Lower end of a robot's thigh, with an undriven knee joint. Datum: the knee axis at mid-width, thigh upright.

- Thigh tube: 12 mm outside, ending 19 mm above the axis, removable.
- Two flanged ball bearings, 13 mm outside and 5 wide, go in from the sides; their flanges need faces 22 mm apart.
- The shank's fork straddles the block. A tongue 11 mm wide swings in the middle plane. At a straight knee its flat tip is level with the axis, 4.7 to 14 mm in front, and must land softly with 2.1 N m. At 90 degrees of bend its flank lies 4.7 mm below the axis, behind it, and must be stopped.
- A cable stop is held by an M3 screw on the outer side, 6.5 mm behind and 23 mm above the axis, on a face 12 mm from the middle.
- The same piece should serve left and right legs. Two a year, dry lab.

Two round ears of 15 mm radius carry the bearings, with a 12 mm slot between them for the tongue. Both seats are reamed in one pass, at 12.99 mm, so they line up and grip the bearings.

For the soft stop there is a pocket at the front of the slot. It takes a 5 mm pad of polyurethane rubber, 90 Shore A, whose face is level with the axis. The pocket opens downward, so the pad is glued in, and a 3 mm lip keeps it from creeping out at the front. With 2.1 N m at a mean lever of 9 mm the pad sees 233 N on 8.6 x 11 mm, or 2.5 MPa, which rubber that hard bears. For the other end, a hole through both ears takes a 3 mm steel pin, 11 mm behind and 3.2 mm below the axis, so that its underside meets the flank at 4.7.

The tube sits 21 mm deep in a slit socket with two M3 screws. The cable stop's thread is cut on both sides, which makes one piece fit either leg. It is milled from 6061 bar.

CAD program (build123d, mm):

```python
"""Knee block, drawn upside down about the knee axis: z points down and x to the rear. It is fitted with its socket up. The pad lies at the front of its slot, behind a lip."""

import math
from typing import NamedTuple
from build123d import *

KNEE_RANGE = (0, 90)
TUBE_D = 12
SLIT = 1
LEAD_IN = 0.5
PITCH = {2: 0.4, 3: 0.5, 4: 0.7, 5: 0.8, 6: 1}
CLEAR = {2: 2.4, 3: 3.4, 4: 4.5, 6: 6.6}
HEAD_SINK_D, HEAD_SINK = 6, 3  # counterbore of an M3 socket screw
DRILL_POINT = 140
JOINT_BEARING = (6, 13, 15)
PRESS = 0.01
PIN_PRESS = 0.02
SOCKET_X = 20
SOCKET_Y = 24
SOCKET_R = 1
SOCKET_SLIT = 15
SOCKET_SCREW_Y, SOCKET_SCREW_IN = 9, 6
SPARE_D, SPARE_X, SPARE_ROWS, SPARE_DEPTH = 2, (-6, 6), (2.5, 11.5), 7  # four holes in each side, from the mouth
HEAD_Y = 22  # width over the two ears
KNEE_MOUTH, KNEE_SEAT, KNEE_NECK, KNEE_SLOT = 40, 19, 17, 12
EAR_R, SLOT_ROOF, SLOT_R, KNEE_STOP_SCREW = 15, 15.5, 4.5, (6.5, -23)
EAR_FILLET = 6
TONGUE_X = -4.7
PAD_X = (-13.3, TONGUE_X)
PAD_T = 5
PAD_R = 3
PAD_LIP = 3
PIN_D = 3


def turned(x, z, angle):
    """The point (x, z), turned about y."""
    a = math.radians(angle)
    return x * math.cos(a) + z * math.sin(a), z * math.cos(a) - x * math.sin(a)


KNEE_PIN = turned(TONGUE_X + PIN_D / 2, -11, -KNEE_RANGE[1])
X, Y, Z = Vector(1, 0, 0), Vector(0, 1, 0), Vector(0, 0, 1)
UP, DOWN = (Align.CENTER, Align.CENTER, Align.MIN), (Align.CENTER, Align.CENTER, Align.MAX)


class Bore(NamedTuple):
    """A hole from `at` along `way`. kind: drill, flat (flat floor), tap, ream, or seat (bored to a shoulder). flare: a trumpet at its mouth."""
    at: tuple
    way: Vector
    d: float
    depth: float
    kind: str = "drill"
    through: bool = False
    lead: float = 0
    flare: tuple = ()

    @property
    def core(self):
        """Diameter and full depth of what is drilled."""
        if self.kind == "tap":
            return self.d - PITCH[self.d], self.depth + (0 if self.through else 2 * PITCH[self.d])
        return self.d, self.depth


def trumpet(d, r, depth):
    """The room of a hole's rounded mouth, under z = 0."""
    with BuildPart() as room:
        with BuildSketch(Plane.XZ):
            Rectangle(d / 2 + r, depth, align=(Align.MIN, Align.MAX))
            with Locations((d / 2 + r, -depth)):
                Circle(r, mode=Mode.SUBTRACT)
        revolve(axis=Axis.Z)
    return room.part


def drill(holes):
    for hole in holes:
        with Locations(Plane(hole.at, z_dir=-hole.way)):
            Cylinder(hole.d / 2, hole.depth, align=DOWN, mode=Mode.SUBTRACT)
            if hole.flare:
                add(trumpet(hole.d, *hole.flare), mode=Mode.SUBTRACT)
            if hole.lead:
                Cone(hole.d / 2, hole.d / 2 + hole.lead, hole.lead, align=DOWN, mode=Mode.SUBTRACT)
            if hole.lead and hole.through:
                with Locations((0, 0, -hole.depth)):
                    Cone(hole.d / 2 + hole.lead, hole.d / 2, hole.lead, align=UP, mode=Mode.SUBTRACT)
            if hole.kind in ("drill", "tap") and not hole.through:
                d, depth = hole.core
                Cylinder(d / 2, depth, align=DOWN, mode=Mode.SUBTRACT)
                with Locations((0, 0, -depth)):
                    Cone(0, d / 2, d / 2 / math.tan(math.radians(DRILL_POINT / 2)), align=DOWN, mode=Mode.SUBTRACT)


def block(x, y, z, mode=Mode.ADD):
    """A box. Each side is a size about the middle, or (from, to)."""
    spans = [sorted(s) if isinstance(s, tuple) else (-s / 2, s / 2) for s in (x, y, z)]
    with Locations(tuple(sum(s) / 2 for s in spans)):
        Box(*(b - a for a, b in spans), mode=mode)


def pinch(at, way, width, sunk=False):
    """The holes of an M3 screw that draws the slit in the middle of a clamp shut."""
    far = tuple(Vector(at) + way * width)
    holes = [Bore(at, way, CLEAR[3], width / 2 - 0.4), Bore(far, -way, 3, width / 2, "tap", True)]
    return [Bore(at, way, HEAD_SINK_D, HEAD_SINK, "flat")] * sunk + holes


def socket(mouth, neck):
    """The body of a tube socket."""
    with BuildSketch(Plane.XY.offset(-mouth)) as section:
        RectangleRounded(SOCKET_X, SOCKET_Y, SOCKET_R)
    extrude(section.sketch, amount=mouth - neck)


def socket_screws(mouth):
    return [(SOCKET_X / 2, y, SOCKET_SCREW_IN - mouth) for y in (-SOCKET_SCREW_Y, SOCKET_SCREW_Y)]


def socket_holes(mouth, seat, striker=0):
    """striker: a side (-1 or 1) that gets only the first row of spare holes; with 0, as here, both sides get both rows."""
    return [Bore((0, 0, -mouth), Z, TUBE_D, mouth - seat, "seat", lead=LEAD_IN),
            *[hole for at in socket_screws(mouth) for hole in pinch(at, -X, SOCKET_X)],
            *[Bore((x, way * SOCKET_Y / 2, row - mouth), -way * Y, SPARE_D, SPARE_DEPTH)
              for way in (-1, 1) for row in SPARE_ROWS[:1 if way == striker else 2] for x in SPARE_X]]


def socket_slit(mouth, width=SOCKET_Y):
    block(SLIT, width, (-mouth, SOCKET_SLIT - mouth), Mode.SUBTRACT)


def through_y(x, z, d, width, lead=0):
    """A reamed hole through both ears."""
    return Bore((x, width / 2, z), -Y, d, width, "ream", True, lead)


KNEE_BLOCK_HOLES = [through_y(0, 0, JOINT_BEARING[1] - PRESS, HEAD_Y, 0.3), through_y(KNEE_PIN[0], -KNEE_PIN[1], PIN_D - PIN_PRESS, HEAD_Y),
                    *socket_holes(KNEE_MOUTH, KNEE_SEAT),
                    *[Bore((KNEE_STOP_SCREW[0], way * SOCKET_Y / 2, KNEE_STOP_SCREW[1]), -way * Y, 3, 6.7, "tap") for way in (-1, 1)]]


def ears(neck, width):
    """A round head on a neck as deep as a socket."""
    with BuildSketch(Plane.XZ) as side:
        Circle(EAR_R)
        Rectangle(SOCKET_X, neck, align=(Align.CENTER, Align.MAX))
        fillet([v for v in side.vertices() if abs(abs(v.X) - SOCKET_X / 2) < 0.01 and abs(math.hypot(*v) - EAR_R) < 0.01], EAR_FILLET)
    extrude(side.sketch, amount=width / 2, both=True)


with BuildPart() as knee:
    ears(KNEE_NECK, HEAD_Y)
    socket(KNEE_MOUTH, KNEE_NECK)
    block(2 * EAR_R, KNEE_SLOT, (PAD_LIP - PAD_T, EAR_R), Mode.SUBTRACT)
    with BuildSketch(Plane.XY.offset(-PAD_T)):
        with Locations((PAD_X[0], 0)):
            RectangleRounded(2 * EAR_R, KNEE_SLOT, PAD_R, align=(Align.MIN, Align.CENTER))
    extrude(amount=PAD_T, mode=Mode.SUBTRACT)
    with BuildSketch(Plane.XY.offset(-SLOT_ROOF)):
        with Locations((TONGUE_X, 0)):
            RectangleRounded(2 * EAR_R, KNEE_SLOT, SLOT_R, align=(Align.MIN, Align.CENTER))
    extrude(amount=SLOT_ROOF, mode=Mode.SUBTRACT)
    drill(KNEE_BLOCK_HOLES)
    socket_slit(KNEE_MOUTH)

result = knee.part
```
